A vertical slide hangs its ball screw and motor on the side of a column, and needs a bracket for them. Datum is the screw axis, z running down from the motor's flange and y away from the column. The column's side is at y -23, but only where x is below -4.5; beyond that a carriage slides past, 0.5 mm behind the same plane. The column has M4 threads at x -27.5, z 12, 23 and 34, and 4 mm pins standing out 5 mm at z 4 and 42. The motor is 42 mm square with a 22 mm pilot and M3 threads on a 31 mm square. Two 6 x 15 x 5 mm bearings sit at the lower end, under a cap with M3 screws at x ±10.5, y ±5.5. A sheet cover is screwed on with M3 at x 0, y 21, z 39.5, and into the motor's plane at x -38, y 14.5. A stall gives 1,000 N. Yearly need: 60.

One 6061 block, milled and anodised, keeps the motor's pilot and the bearing seat on one axis, 46 mm from end to end. The bearing seat is 9.7 mm deep, so the 10 mm pair stands proud for its cap.

Only the strip beyond x -4.5 rests on the column, so an 8 mm flange reaches out to x -33.5 for screws and pins. The pins stand 38 mm apart, nearly the full length. Under a stall each takes 500 N along the screw and 1,000 × 27.5 / 38 = 720 N across it, about 880 N together, or 44 MPa on 5 mm of pin. The three M4 screws hold the flange down.

Two of the motor's screws lie inside the foot. Each gets a window, and a 3.4 mm hole along the foot for its key. A post on the bearing block and an arm beside the motor plate carry the cover's threads.

CAD program (OpenSCAD, mm):

```openscad
// Y bracket.

$fn = 96;

PITCH = 0.5;  // M3
CLEARANCE_M3 = 3.4;
CLEARANCE_M4 = 4.5;
LEAD_IN = 0.3;
SLIP = 0.02;
NIP = 0.3;
eps = 0.01;

Y_BRACKET_SCREWS = [for (z = [12, 23, 34]) [-27.5, z]];
Y_BRACKET_DOWELS = [for (z = [4, 42]) [-27.5, z]];
Y_FOOT = 23;
Y_FLANGE_T = 8;
Y_COVER_SCREW = [0, 39.5];
Y_TAB_SCREW = [-38, 14.5];
MOTOR_FRAME = 42;
MOTOR_HOLES = 15.5;  // from the axis, in x and y
MOTOR_PILOT = 22;
BIG_BEARING = [6, 15, 5];  // bore, outside diameter, width
BIG_SHOULDER = 12.5;
BRACKET_L = 46;
BRACKET_PLATE = 7;
BRACKET_BLOCK = 13;
BRACKET_WEB = -12;
CAP_SCREWS = [for (x = [-10.5, 10.5], y = [-5.5, 5.5]) [x, y]];

half = MOTOR_FRAME / 2;
top = 9.5;

// A block between limits.
module block(x, y, z) {
    translate([x[0], y[0], z[0]])
        cube([x[1] - x[0], y[1] - y[0], z[1] - z[0]]);
}

// The hole tools open at z = 0 and run down.

// A through hole.
module bore(d, depth) {
    translate([0, 0, -depth - eps])
        cylinder(d = d, h = depth + 2 * eps);
}

// A tapped hole. Its core runs two pitches further.
module tap(m, depth) {
    core = m - PITCH;
    end = depth + 2 * PITCH;
    rotate_extrude()
        polygon([
            [0, eps], [m / 2, eps], [m / 2, -depth], [core / 2, -depth],
            [core / 2, -end], [0, -end - core / 2 / tan(59)]
        ]);
}

// A fitted bore with a lead-in.
module seat(d, depth) {
    rotate_extrude()
        polygon([
            [0, eps], [d / 2 + LEAD_IN, eps], [d / 2 + LEAD_IN, 0],
            [d / 2, -LEAD_IN], [d / 2, -depth - eps], [0, -depth - eps]
        ]);
}

// Motor plate and bearing block.
module motor_bracket() {
    block([-half, half], [-half, half], [0, BRACKET_PLATE]);
    block([-half, half], [BRACKET_WEB, top], [BRACKET_L - BRACKET_BLOCK, BRACKET_L]);
}

// A window in the web, rounded at its corners.
module key_window(x, z, radius) {
    translate([0, BRACKET_WEB + eps, 0])
        rotate([90, 0, 0])
            linear_extrude(Y_FOOT + BRACKET_WEB + 2 * eps)
                offset(r = radius) offset(delta = -radius)
                    translate([x[0], z[0]])
                        square([x[1] - x[0], z[1] - z[0]]);
}

// Pilot and bearing seat; a motor screw that lies in the web gets a window and a hole for its key.
module motor_bracket_bores() {
    rotate([180, 0, 0])
        seat(MOTOR_PILOT + SLIP, BRACKET_PLATE);
    for (x = [-MOTOR_HOLES, MOTOR_HOLES], y = [-MOTOR_HOLES, MOTOR_HOLES])
        translate([x, y, BRACKET_PLATE])
            bore(CLEARANCE_M3, BRACKET_PLATE);

    translate([0, 0, BRACKET_L]) {
        seat(BIG_BEARING[1], 2 * BIG_BEARING[2] - NIP);
        bore(BIG_SHOULDER, BRACKET_BLOCK);
        for (p = CAP_SCREWS)
            translate(p) tap(3, 7);
    }

    key_window([10.5, 26], [BRACKET_PLATE, 22], 2.1);
    key_window([-19.5, -11.5], [BRACKET_PLATE, 22], 2.1);
    for (x = [-MOTOR_HOLES, MOTOR_HOLES])
        translate([x, -MOTOR_HOLES, BRACKET_L])
            bore(3.4, BRACKET_L - 20);
}

difference() {
    union() {
        motor_bracket();
        block([-half, half], [-Y_FOOT, BRACKET_WEB], [0, BRACKET_L]);
        block([-33.5, -half], [-Y_FOOT, Y_FLANGE_T - Y_FOOT], [0, BRACKET_L]);
        block([-10, 10], [0, half], [BRACKET_L - BRACKET_BLOCK, BRACKET_L]);
        block([-44, -half], [8, 19.5], [0, BRACKET_PLATE]);  // arm for the cover's tab
    }

    motor_bracket_bores();

    for (p = Y_BRACKET_SCREWS)
        translate([p[0], Y_FLANGE_T - Y_FOOT, p[1]])
            rotate([-90, 0, 0]) bore(CLEARANCE_M4, Y_FLANGE_T);
    for (p = Y_BRACKET_DOWELS)
        translate([p[0], Y_FLANGE_T - Y_FOOT, p[1]])
            rotate([-90, 0, 0]) bore(4 + SLIP, Y_FLANGE_T);

    translate([Y_COVER_SCREW[0], half, Y_COVER_SCREW[1]])
        rotate([-90, 0, 0]) tap(3, 6);
    translate([Y_TAB_SCREW[0], Y_TAB_SCREW[1], BRACKET_PLATE])
        bore(3, BRACKET_PLATE);
}
```
